The charging socket on the nose of a pool cleaner needs a closure that keeps grit and water off its pins, opens with wet fingers and cannot get lost. Take the socket's centre on the nose's face as origin. The socket has a flange 17 in diameter and 1 proud, and a bore of 8 that reaches 8 deep; two 1.5 mm pins, 3 apart, end 2 below the face. A 4 mm hole through a wall about 4 thick lies 36 to one side. The nose ends 28 below the socket, with free space underneath. Round the socket it has a flat seat, 22 across; from 12 below the centre it leans outward past that flat, and at its lower edge stands 1.3 proud of it. The socket itself is sealed, so a leak does the robot no harm; but the closure shuts air in, and has to hold out 3 m of water, or 0.3 bar. Expect sun, chlorine and daily use; 20,000 a year.

Everything asked for here can be one piece of rubber. EPDM stands sun and chlorine, and it is pressed in a mould parted at the cap's rim and along its tab.

A hollow plug, 8.4 in diameter, is squeezed into the 8 mm bore and reaches 4 mm below the face. Its 5.6 mm hollow clears the two pins. Squeezed by 0.2 mm all round, its 1.4 mm wall presses on the bore with about 0.8 bar in rubber of 60 Shore A (modulus 3.6 MPa), which holds out the water's 0.3 bar. The cap is 24 across and relieved underneath for the socket's flange, so its rim lies on the nose.

A flat cap gives wet fingers nothing to grip. A tab 12 wide therefore runs down the nose and ends 38 below the centre, 10 beyond the nose's edge, where a thicker bead can be pinched from both sides.

A strap, 4 × 1.4, leads to the hole at the side. Its plug has a 5.2 mm shoulder that is pulled through the 4 mm hole and stays there. The 3 mm of cone that lead the shoulder are less than the 4 mm wall, so with the cone alone nothing would come out behind to take hold of. The cone therefore runs on into a tail 3 across and 15 long. When the shoulder meets the wall, 14 mm of tail stand out behind it to pull on; the tail is cut off once the shoulder is through.

The model, in OpenSCAD:

```openscad
// Port cap. Plugs the charging socket; z = 0 on the nose, x points up.

$fn = 96;

eps = 1;
FAR = 400;  // beyond every piece
NOSE_Z = 80;
PORT_Z = 108;
PORT_CAP_D = 24;
TETHER_Y = 36;
TETHER_GRIP = 4.2;
PULL_TAB_L = 38;

PLUG_D = 4;
// the tail pulls the tether's plug through the wall, and is then cut off
TAIL_D = 3;
TAIL_L = 15;
PULL_TAB = [[-PORT_CAP_D / 2 - 0.5, 0.1], [NOSE_Z - PORT_Z, 1.4]];  // its back lies along the nose

r = PORT_CAP_D / 2;
x0 = PULL_TAB[0][0];
z0 = PULL_TAB[0][1];
x1 = PULL_TAB[1][0];
z1 = PULL_TAB[1][1];

// An outline in (x, z), drawn across y.
module across(points) {
    rotate([90, 0, 0])
        linear_extrude(2 * FAR, center = true)
            polygon(points);
}

// A rounded rectangle from z0 to z1.
module pad(length, width, r, z0, z1) {
    translate([0, 0, z0])
        linear_extrude(z1 - z0)
            offset(r)
                square([length - 2 * r, width - 2 * r], center = true);
}

// A rubber plug that is pulled by its tail through a wall of that thickness.
// Its root reaches eps below z = 0, into the part that carries it.
module rubber_plug(grip) {
    r = PLUG_D / 2;
    tip = grip + 3.5;
    rotate_extrude()
        polygon([
            [0, -eps], [r, -eps], [r, grip], [r + 0.6, grip], [r + 0.6, grip + 0.5],
            [TAIL_D / 2, tip], [TAIL_D / 2, tip + TAIL_L], [0, tip + TAIL_L]
        ]);
}

module plug_cap() {
    rotate_extrude()
        polygon([
            [0, 2.4], [r - 1.4, 2.4], [r, 0.6], [r, 0], [8.7, 0], [8.7, 1], [4.2, 1],
            [4.2, -3.4], [3.7, -4], [2.8, -4], [2.8, 1], [0, 1]
        ]);
}

// A tab with a bead hangs below the nose, where finger and thumb can pinch it
module pull_tab() {
    intersection() {
        across([
            [2 - r, z0], [x0, z0], [x1, z1], [4 - PULL_TAB_L, z1],
            [2.5 - PULL_TAB_L, z1 - 1.5], [-PULL_TAB_L - eps, z1 - 1.5],
            [-PULL_TAB_L - eps, z1 + 1.4], [x1, z1 + 1.4], [x0, z0 + 1.4], [2 - r, z0 + 1.4]
        ]);
        pad(2 * PULL_TAB_L, 12, 4, -1, 4);
    }
}

// A tether keeps it on the robot
module tether() {
    translate([-2, r - 2, 0])
        cube([4, TETHER_Y - r + 2, 1.4]);
    translate([0, TETHER_Y, 0]) {
        cylinder(d = 8, h = 1.4);
        rotate([180, 0, 0])
            rubber_plug(TETHER_GRIP);
    }
}

union() {
    plug_cap();
    pull_tab();
    tether();
}
```
